The swinging bolt of a scaffold clamp goes in from behind through a window 14.6 mm wide and pulls on a ball-shaped seat of 16 mm radius, about whose centre it leans 10 to 38.5 degrees. Measured from that centre, the pocket's side walls are 23.4 mm apart at 7.5 mm and 22.7 mm at 11.6 mm, and two keepers behind the head reach to 7.2 mm; an M14 x 2 nut, 17 mm tall and countersunk to 16 mm, seats at 51.6 mm on a tube and at 33 mm on an empty clamp. The bolt mustn't spin while the nut is tightened to 50 N m, about 18 kN, and the nut must back off at least 5 mm but never come off. It works outdoors, a million are needed a year, and only unhardened steel can be deformed at assembly.

The nut can only be kept on by spoiling the thread after it is fitted, so the bolt must stay unhardened. Cold-drawn C45 with a yield of 500 MPa has room for the 17,900 / 115 = 155 MPa of tension, and for the torsion on top.

The wire is headed in two blows, and the head is trimmed to a crossbar of 22 x 13.5 mm with 16 mm ball shoulders. It is 25 mm across its corners, wider than the pocket, so it can't spin. Its underside lies 7.5 mm from the ball's centre, just clear of the keepers.

The thread is rolled on a 12.5 mm shank, 0.2 mm under the pitch diameter, which leaves room for zinc on bolt and nut. It runs from 25.5 to 75.5 mm, past both of the nut's seats. Two chisel nicks at the tip raise burrs 0.5 mm proud of the thread. The nut backs off 7.4 mm before its countersink meets them.

The part in CadQuery (millimetres):

```python
"""T-bolt. With the nut on, the tip is staked on two sides."""

from math import sqrt
import cadquery as cq

EDGE_R = 1.5
BALL_R = 16
BOLT_D = 14
BOLT_L = 75.5
THREAD_L = 50
POINT = 1.5
SHANK_D = 12.5  # the wire that the thread is rolled on: 0.2 under the basic pitch diameter, which leaves room for both zinc coats
HEAD_D, HEAD_L, HEAD_W, HEAD_Z, HEAD_EDGE_R = 25, 22, 13.5, 7.5, 0.6  # across its corners the head is wider than the pocket
BURR, BURR_ARC, NICK = 0.5, 30, 1.8  # two chisel nicks spoil the last thread, so that the nut can't come off


def bolt_profile():
    """Half of the bolt's section, with the thread; the origin is the centre of its ball-shaped shoulders."""
    r, rim, thread_r = SHANK_D / 2, HEAD_D / 2, BOLT_D / 2
    edge, middle, neck = ((x, sqrt(BALL_R**2 - x**2)) for x in (rim, (rim + r) / 2, r))
    return (
        cq.Workplane("XZ")
        .moveTo(0, HEAD_Z)
        .lineTo(rim, HEAD_Z)
        .lineTo(*edge)
        .threePointArc(middle, neck)
        .lineTo(r, BOLT_L - THREAD_L)
        .lineTo(thread_r, BOLT_L - THREAD_L)
        .lineTo(thread_r, BOLT_L - POINT)
        .lineTo(thread_r - POINT, BOLT_L)
        .lineTo(0, BOLT_L)
        .close()
    )


def bolt_blank():
    bolt = bolt_profile().revolve(360, (0, 0), (0, 1))
    bolt = (
        bolt.edges("%CIRCLE")
        .filter(lambda e: abs(e.radius() - HEAD_D / 2) < 1e-4)
        .fillet(HEAD_EDGE_R)
    )
    bolt = (
        bolt.edges("%CIRCLE")
        .filter(lambda e: abs(e.radius() - SHANK_D / 2) < 1e-4 and e.Center().z < BALL_R)
        .fillet(EDGE_R)
    )
    # the head is trimmed to a square-ended crossbar
    trim = cq.Workplane("XY").circle(HEAD_D).rect(HEAD_W, HEAD_L).extrude(BALL_R)
    return bolt.cut(trim)


def both_sides(corners):
    """Turns a section at the tip through the arc of a burr, on two opposite sides."""
    side = (
        cq.Workplane("XZ", origin=(0, 0, BOLT_L))
        .polyline(corners)
        .close()
        .revolve(BURR_ARC, (0, 0), (0, 1))
        .rotate((0, 0, 0), (0, 0, 1), 90)
    )
    return side.union(side.rotate((0, 0, 0), (0, 0, 1), 180))


r, point_r = BOLT_D / 2, BOLT_D / 2 - POINT
burr = (point_r, 0), (r, -POINT), (r, -BURR), (r + BURR, 0)
nick = (point_r, 0), (point_r - NICK, 0), (point_r - NICK / 2, -NICK)

result = bolt_blank().union(both_sides(burr)).cut(both_sides(nick))
```
